- Closes the hole through which rollers are loaded into a crossed roller bearing, and completes the raceway there.
- Datum: radius from the bearing's axis; the plug lies along it.
- Hole: 5.5 mm, honed, from the ring's 25.5 mm bore radius to its outside at 35 mm. A housing bore fits closely round the ring, so nothing may stand out.
- Raceway: a right-angled V on a 25 mm pitch radius, its apex 2.47 mm further out, with a 1 mm wide relief.
- Held by a 2 mm slotted spring pin, 0.4 mm in the wall, parallel to the bearing's axis at radius 32.75.
- A 4 × 1 O-ring keeps grease from reaching the pin.
- Load: one roller presses with 380 N at 45°, so 270 N outward.
- One per bearing, 12,000 a year.

Rollers pass over this end, so it needs the same hardness and shape as the ring's own track: 100Cr6, turned, hardened, then ground on its outside, and the groove ground to the ring it will stay with. At 5.495 mm it has only 0.005 mm of play in the hole, which keeps the step between the two tracks small.

Along its length come the raceway, the seal and the pin. The O-ring groove is centred at radius 29.7 and is 1.4 wide. That leaves 1.5 mm of steel to the raceway's relief and 1.35 to the pin hole. Its floor is 4 mm across, so the 1 mm cord is squeezed by a quarter.

The cross hole is 2 mm. The pin also stops the plug turning, which keeps the groove in line. In double shear it sees 270 / (2 × 2.0 mm²) = 67 MPa.

The outer end stops at 34.6 mm, 0.4 below the ring's rim, and has a centre dimple.

CAD program (CadQuery, mm):

```python
"""Loading plug. Lies along +x, where it sits in the outer ring; its inner end is a part of the raceway."""

from math import radians, sqrt, tan
import cadquery as cq

BRIM_T = 2.4
EDGE = 0.3  # edge break and lead-in
OUTER_D = 70.0
DRILL_POINT = 140
ROLLER_PCD = 50.0
ROLLER_D = 3.5
ROLLER_PRELOAD = 0.002  # opposite flanks stand this much closer than a roller is thick
RACEWAY_Z = BRIM_T + 5.7
VEE = (ROLLER_D - ROLLER_PRELOAD) / sqrt(2)  # from the pitch circle to the apex of each V-groove
RELIEF_W = 1.0  # run-out for the grinding wheel at each apex
OUTER_BORE = 51.0
PLUG_D = 5.5
PLUG_PLAY = 0.005
PLUG_BELOW = 0.4
DIMPLE_D = 2.5
PIN_D = 2.0
PIN_PCD = 65.5
PLUG_ORING, PLUG_CORD, PLUG_GROOVE_W, PLUG_GROOVE_X = 4.0, 1.0, 1.4, 29.7  # shuts the loading hole inside of the pin


def raceway():
    """The outer V-groove of the crossed roller bearing, with its relief."""
    pitch, apex = ROLLER_PCD / 2, ROLLER_PCD / 2 + VEE
    return (
        cq.Workplane("XZ", origin=(0, 0, RACEWAY_Z))
        .polyline([
            (pitch, -VEE),
            (apex - RELIEF_W / 2, -RELIEF_W / 2),
            (apex, -RELIEF_W / 2),
            (apex, RELIEF_W / 2),
            (apex - RELIEF_W / 2, RELIEF_W / 2),
            (pitch, VEE),
        ])
        .close()
        .revolve(360, (0, 0), (0, 1))
    )


def point_length(d):
    return d / 2 / tan(radians(DRILL_POINT / 2))


top, radius = OUTER_D / 2 - PLUG_BELOW, (PLUG_D - PLUG_PLAY) / 2
axis_plane = cq.Plane(origin=(0, 0, RACEWAY_Z))

plug = (
    cq.Workplane(axis_plane)
    .polyline([
        (OUTER_BORE / 2, 0),
        (top - point_length(DIMPLE_D), 0),
        (top, DIMPLE_D / 2),
        (top, radius - EDGE),
        (top - EDGE, radius),
        (OUTER_BORE / 2, radius),
    ])
    .close()
    .revolve(360, (0, 0), (1, 0))
)
oring_groove = (
    cq.Workplane(axis_plane)
    .moveTo(PLUG_GROOVE_X, PLUG_ORING / 2 + PLUG_CORD / 2)
    .rect(PLUG_GROOVE_W, PLUG_CORD)
    .revolve(360, (PLUG_GROOVE_X * -1, -(PLUG_ORING + PLUG_CORD) / 2), (0, -(PLUG_ORING + PLUG_CORD) / 2))
    if False else
    cq.Workplane(axis_plane)
    .center(PLUG_GROOVE_X, 0)
    .circle(PLUG_D)
    .extrude(0.1)
) if False else (
    cq.Workplane("YZ", origin=(PLUG_GROOVE_X - PLUG_GROOVE_W / 2, 0, RACEWAY_Z))
    .circle(PLUG_ORING / 2 + PLUG_CORD)
    .circle(PLUG_ORING / 2)
    .extrude(PLUG_GROOVE_W)
)
pin_hole = (
    cq.Workplane(axis_plane)
    .center(PIN_PCD / 2, 0)
    .circle(PIN_D / 2)
    .extrude(PLUG_D, both=True)
)

result = plug.cut(oring_groove).cut(raceway()).cut(pin_hole)
```
